Four posts hold a camera unit high above the deck of a mobile robot.
- They stand between the deck, 8 mm aluminium, and a shelf of 2 mm steel. The facing sides are 552 mm apart.
- Both have 6.6 mm holes at the corners of a rectangle, 204 mm across and 70 mm front to back.
- M6 screws enter 12 mm from below and 10 mm from above.
- Shelf and cameras weigh about 5 kg.
- The robot brakes with up to 1.3 m/s². The shelf should then move by no more than 1 mm against the deck.
- The posts are in full view and get touched; they shouldn't need paint.
- Four a robot, 80 a year.

Sway decides the thickness here, since strength is no issue at 50 N. Braking pushes 5 kg with 6.5 N. Four 12 mm steel rods, 552 mm long, give 56 N/mm if both ends are held stiffly, and a quarter of that if the thin shelf lets the tops turn. The shelf moves between 0.1 and 0.5 mm. With 8 mm rods it would be five times as much, over the limit with a soft shelf.

Bright bar of stainless steel 303 is bought at 12 mm, machines well and needs no paint. So the post is only sawn to 552 mm and tapped M6 in both ends. The threads are 15 mm deep, which clears the longer screw by 3 mm.

The end faces stand flat on deck and shelf and give the joint its stiffness, so the cuts must be square. There is no shoulder or flange, and either end can go up.

The part in build123d (millimetres):

```python
"""Portal post."""

from functools import cache
from build123d import *

DECK_TOP = 935
PORTAL_D = 12
SHELF_TOP = 1489
SHELF_T = 2
UP = (Align.CENTER, Align.CENTER, Align.MIN)
DOWN = (Align.CENTER, Align.CENTER, Align.MAX)
FLIP = Rot(180, 0, 0)


def drill(places, diameter, depth):
    with Locations(*places):
        Cylinder(diameter / 2, depth, align=DOWN, mode=Mode.SUBTRACT)


def tie_rod(diameter, low, high, thread):
    with BuildPart() as rod:
        with Locations((0, 0, low)):
            Cylinder(diameter / 2, high - low, align=UP)
        drill([Pos(0, 0, high), Pos(0, 0, low) * FLIP], thread, 2.5 * thread)
    return rod.part


@cache
def make_portal_post():
    return tie_rod(PORTAL_D, DECK_TOP, SHELF_TOP - SHELF_T, 6)


result = make_portal_post()
```
